On a robot's shoulder a cable conduit leaves through a swivel fitting in the middle of a round lid. Coolant drips from above, and people knock against it. The fitting needs a roof.

- Lid: steel, 212 mm diameter, 4 mm thick, upright, with the fitting on its axis.
- Fitting: 60 mm across flats, 22 mm proud of the lid; the 42 mm conduit leaves it and bends downward.
- Six M6 cap screws hold the lid, on a 194 mm circle, one of them at the top. All must stay within reach with the roof in place.
- Beside the lid the arm's casting lies 4 mm or more behind the lid's outer face. Above the lid it rises, and 160 mm above the axis it is only 2 mm behind. Nothing may touch it.
- The lid turns with the arm, which leans up to 135° forward and 90° back from upright.
- It is joined to the lid for good.
- 60 a year; painted.

A shelf above the fitting does the work, and it must miss the lid's screws. The two upper side screws reach 53.5 mm above the axis with their heads. The shelf's underside is at 56.5 mm, so it clears them by 3 mm. It stands 81.5 mm out from the lid, which covers the fitting and the first 60 mm of conduit.

From the shelf the sheet folds up into a front and back toward the arm. The return stops 6 mm short of the lid's plane and so stays off the casting. These two folds stiffen the shelf's outer edge, but not its root. There the flat 3 mm sheet takes a knock alone, and a push of about 400 N against the top of the front starts to bend it.

The top screw now lies behind the front. A 14 mm hole there passes both its 10 mm head and the driver.

The hood is 155 mm long, from 3 mm S235, laser cut and folded twice. Its cut edges are broken by 0.3 mm with a brush, which the program leaves out. Only the shelf's edge meets the lid, and it is welded there. Underneath, the weld stops 70 mm to the side of the axis, or it would run into the head of the side screw. The shelf's long end runs 26 mm past the lid's edge and stays 4 mm off the casting.

The shelf reaches 115 mm toward the robot's rear and only 40 mm toward its front, because its rear end rises when the arm leans forward, and the drips then fall past that end. The fitting's corners stand 35 mm from the axis. With the short end at the rear, they would start to come out from under it at 5° of forward lean, and at 65° all of the fitting would be in the open. With the long end there, the shelf roofs the fitting from 5° back to 48° forward. Beyond that the fitting relies on its own seal.

The part in build123d (millimetres):

```python
"""Harness hood. The origin is the middle of the lid's outer face; y points away from the lid, z up and x to the robot's rear."""

import math
from collections import namedtuple
from build123d import *

X, Y, Z = Vector(1, 0, 0), Vector(0, 1, 0), Vector(0, 0, 1)
SIDES = (-1, 1)  # the two faces of the sheet
DOWN = (Align.CENTER, Align.CENTER, Align.MAX)
CUT = Mode.SUBTRACT
LID_PCD = 194
HOOD_X0, HOOD_L, HOOD_Z0, HOOD_Z1, HOOD_H, HOOD_T = -40, 155, 58, 160, 80, 3  # the long end points to the rear, for when the arm leans forward


def facing(at, way, x_dir=None):
    """The plane at a point whose normal is way."""
    return Plane(at, x_dir or (Y if abs(way.X) > 0.9 else X), way)


def corners(points):
    """Each corner (u, v, size) as its start, middle and end. A size above 0 rounds it, one below 0 chamfers it."""
    found = []
    for before, (u, v, *size), after in zip([points[-1], *points], points, [*points[1:], points[0]]):
        at, size = Vector(u, v), size[0] if size else 0
        a, b = (Vector(*before[:2]) - at).normalized(), (Vector(*after[:2]) - at).normalized()
        half = math.radians(a.get_angle(b)) / 2
        reach = size / math.tan(half) if size > 0 else -size
        middle = at + (a + b).normalized() * size * (1 / math.sin(half) - 1) if size > 0 else None
        found.append((at + a * reach, middle, at + b * reach))
    return found


def outline(plane, points):
    """A sketch through corners."""
    bends = corners(points)
    with BuildSketch() as sketch:
        with BuildLine():
            for (start, middle, end), (following, _, _) in zip(bends, [*bends[1:], bends[0]]):
                if middle is not None:
                    ThreePointArc(start, middle, end)
                elif (end - start).length > 1e-6:
                    Line(start, end)
                if (following - end).length > 1e-6:
                    Line(end, following)
        make_face()
    return plane * sketch.sketch


def folded(plane, path, t):
    """The section of sheet that is folded along a middle line, with an inside radius of one thickness and a half."""
    points = [Vector(*p) for p in path]
    ways = [(b - a).normalized() for a, b in zip(points, points[1:])]
    sides = []
    for side in SIDES:
        row = []
        for at, a, b in zip(points, [ways[0], *ways], [*ways, ways[-1]]):
            turn = round(a.cross(b).Z)
            shift = Z.cross(a + b if turn else a) * side * t / 2
            row.append(((at + shift).X, (at + shift).Y, abs(turn) * (2 * t - side * turn * t / 2)))
        sides.append(row)
    return outline(plane, sides[0] + sides[1][::-1])


def slab(sketch, way, length, mode=Mode.ADD):
    extrude(sketch, amount=length, dir=way, mode=mode)


def spots(at, way):
    return Locations(*[facing(p, way).location for p in (at if isinstance(at, list) else [at])])


Bore = namedtuple("Bore", "points way d depth above lead kind")
BORES = []  # a record of the bores; the shape does not depend on it


def bore(at, way, d, depth, above=0, lead=0, kind="plain"):
    """A bore into the face whose outward normal is way. above: stock over that face; lead: chamfer at its mouth."""
    BORES.append(Bore(at if isinstance(at, list) else [at], way, d, depth, above, lead, kind))
    with spots(at, way):
        with Locations((0, 0, above)):
            Cylinder(d / 2, depth + above, align=DOWN, mode=CUT)
        if lead:
            Cone(d / 2, d / 2 + lead, lead, align=DOWN, mode=CUT)


HOOD_PATH = [(0, HOOD_Z0), (HOOD_H, HOOD_Z0), (HOOD_H, HOOD_Z1), (6, HOOD_Z1)]

with BuildPart() as hood:
    slab(folded(Plane.YZ.offset(HOOD_X0), HOOD_PATH, HOOD_T), X, HOOD_L)
    bore(Vector(0, HOOD_H + HOOD_T / 2, LID_PCD / 2), Y, 14, HOOD_T)  # for the driver

result = hood.part
```
